A welding arm works right below a gantry beam, and sparks fly up at the lower guide rail. We need a shield along the beam; one per machine, twelve a year.

Datum is the lower edge of the beam on the rail side: the beam's flat underside runs inward from it. The rail and its blocks lie outside this edge, from 11 to 53 mm out, and the blocks' lowest point is 10 mm above the underside. A carriage plate passes 52 mm out from the edge, reaching well below the beam. Stiffeners on it stick inward, with their tops 37 mm below the underside. Nothing may touch them.

In working travel the blocks' ends reach 2,320 mm either side of the beam's middle. The shield carries no load but its own weight, and must stand hot spatter.

Spatter rules out plastic, and with no load to carry, plain S235 sheet is enough. I take 4 mm, which stays straight over the length and welds easily to the beam's underside.

One fold does the work. The flat part is 72 mm wide: 28 mm lie under the beam for the weld, and 44 mm reach out below the rail. That leaves 8 mm to the passing carriage plate. The outer edge is folded down into a lip that ends 26 mm below the beam's underside, so sparks flying up at a slant meet steel before they find the gap. The stiffeners pass 11 mm beneath it. The lip also stiffens the free edge.

At 4,840 mm long, the guard runs 100 mm past the blocks at both ends of working travel. It is laser-cut and folded with an inside radius of 4 mm.

CAD program (CadQuery, mm):

```python
"""Spatter guard. x runs along the beam from its middle, and y outward from the guard's inner edge: the beam's lower edge is at y = 28, z = 4."""

import cadquery as cq

GUARD_L = 4840
t, y1, leg = 4, 72, -22

# Sheet on z = 0 with a leg at its outer edge; inside radius t
guard = (
    cq.Workplane("YZ")
    .lineTo(y1 - 2 * t, 0)
    .tangentArcPoint((y1 - t, -t), relative=False)
    .lineTo(y1 - t, leg)
    .lineTo(y1, leg)
    .lineTo(y1, -t)
    .tangentArcPoint((y1 - 2 * t, t), relative=False)
    .lineTo(0, t)
    .close()
    .extrude(GUARD_L / 2, both=True)
)

result = guard
```
